Return air has to get from the top of a cast column to its foot, outside the column. Datum: the top of a plug that closes the lower hole, z up.
- Lower hole: at least 9 mm wide to z 12, then 8.5 mm up to the foot's top near z 24. Air leaves sideways by a drilling at z 8.5.
- Upper hole: 8.5 mm, z 161 to 227.5. A steel flange closes it at z 227.5, with a 5 mm air hole on the same axis.
- In between it lies open to coolant mist.
- Flow: 13 cm³ in half a second, at up to 0.8 MPa.
- It is pushed in from above before the flange goes on, at any angle of turn. 4,000 a year.

Plug and flange already trap whatever stands between them, so the tube needs no thread or clip. At 227 mm it has 0.5 mm of play and floats on an O-ring at each end, which forgives holes that are slightly out of line.

Drawn 304 tube, 8 mm outside and 4 mm inside, stands the mist and needs only sawing and short work on its ends. Through 12.6 mm², 13 cm³ in half a second runs at 2 m/s, so a larger bore would gain nothing.

The O-ring grooves are 6.1 mm across. In the 8.5 mm holes they squeeze a 1.5 mm cord to 1.2, or by 20%.

The lowest 12 mm are turned down to 6 mm, with a 3 mm hole drilled right across. Air leaves into the ring of space round the foot and finds the drilling however the tube is turned.

The model, in build123d:

```python
"""Side tube."""

from build123d import *

TUBE_D = 8
TUBE_BORE = 4
TUBE_L = 227
PLUG_SUNK = 3
PLUG_L = 8
TUBE_SEAT_Z = (23, 34.3)
RETURN_Z = 19.5
CUT = Mode.SUBTRACT


def turned(*points):
    """A solid of revolution about z through (diameter, z) points; a third value rounds that corner."""
    with BuildPart() as piece:
        with BuildSketch(Plane.XZ) as section:
            Polygon(*[(d / 2, z) for d, z, *_ in points], align=None)
            for d, z, radius in (p for p in points if len(p) == 3):
                fillet(section.vertices().sort_by_distance((d / 2, z))[0], radius)
        revolve(axis=Axis.Z)
    return piece.part


def ring(d1, z, width, d2):
    return turned((d1, z), (d2, z), (d2, z + width), (d1, z + width))


def drilled(at, along, *steps, point=True, above=1):
    """The room of a hole from above its mouth, in (diameter, depth) steps, with the drill's point."""
    tops = [-above] + [depth for _, depth in steps]
    wall = [p for (d, depth), top in zip(steps, tops) for p in ((d, top), (d, depth))]
    return turned((0, -above), *wall, (0, tops[-1] + 0.3 * steps[-1][0] * point)).moved(Plane(at, z_dir=along).location)


TUBE_Z = PLUG_SUNK + PLUG_L
TUBE_FOOT = TUBE_SEAT_Z[0] - TUBE_Z  # turned down and cross drilled, so that the air gets out whichever way it is turned
TUBE = [(TUBE_D - 2, 0), (TUBE_D - 2, TUBE_FOOT), (TUBE_D, TUBE_FOOT + 1), (TUBE_D, TUBE_L - 0.4), (TUBE_D - 0.8, TUBE_L)]
TUBE_GROOVES, TUBE_PORT = [(6.1, z, 2) for z in (TUBE_FOOT + 3, TUBE_L - 6)], 3  # both ends float on O-rings

with BuildPart() as tube:
    add(turned((TUBE_BORE, 0), *TUBE, (TUBE_BORE, TUBE_L)))
    add([ring(*groove, TUBE_D + 1) for groove in TUBE_GROOVES] + [drilled((0, TUBE_D / 2, RETURN_Z - TUBE_Z), (0, -1, 0), (TUBE_PORT, TUBE_D))], mode=CUT)

result = tube.part
```
